We need the negative connection between a drone's battery inlet and its busbar. Both ends are M6 screw terminals, 123 mm apart, with their seats at the same height. The inlet's post is 14 mm across; the busbar's tab is 18 mm wide.

It carries 200 A throughout a flight and 450 A in short bursts, in a closed bay with little air. The positive link runs parallel, its near edge 19 mm from the line through our two terminals. Above the seats there are 9.4 mm to an insulating foil, and the screw heads need 3.3 mm of that.

Position errors of a few tenths between the units must not strain the terminals. Damp, salty air gets in. 100 a year.

Since both seats are level, a flat strip will do, cut by laser from copper sheet with no bends.

I make it 18 mm wide, the width of the busbar's tab, and 3.04 mm thick. That is 54.7 mm², or 3.7 A/mm² at 200 A. Over 123 mm the resistance is about 0.039 milliohm, so it gives off roughly 1.5 W in flight, and about 8 W in a burst. A bay with little air can live with that.

At this width 10 mm remains to the positive link. With its screw heads the link stands 6.3 mm above the seats, so 3 mm stays free under the foil.

The ends are round, 9 mm in radius about each hole. The holes are 6.6 mm for M6 screws, which takes up the units' position errors. Tin plating keeps the contact faces from tarnishing in salty air.

The model, in CadQuery:

```python
"""Minus link."""

import cadquery as cq

CLEAR = {3: 3.4, 4: 4.5, 5: 5.5, 6: 6.6}  # ISO 273 clearance holes
BUS_T = 3.04
BUS_TAB = (14, 47, 18)
INLET_Y = 170
MINUS_LINK = INLET_Y - BUS_TAB[1]


def flat_link(pitch):
    """A flat link between two M6 terminals, from the inlet at the origin along -y to the busbar."""
    return (
        cq.Workplane("XY")
        .center(0, -pitch / 2)
        .slot2D(pitch + BUS_TAB[2], BUS_TAB[2], 90)
        .pushPoints([(0, -pitch / 2), (0, pitch / 2)])
        .circle(CLEAR[6] / 2)
        .extrude(BUS_T)
    )


result = flat_link(MINUS_LINK)
```
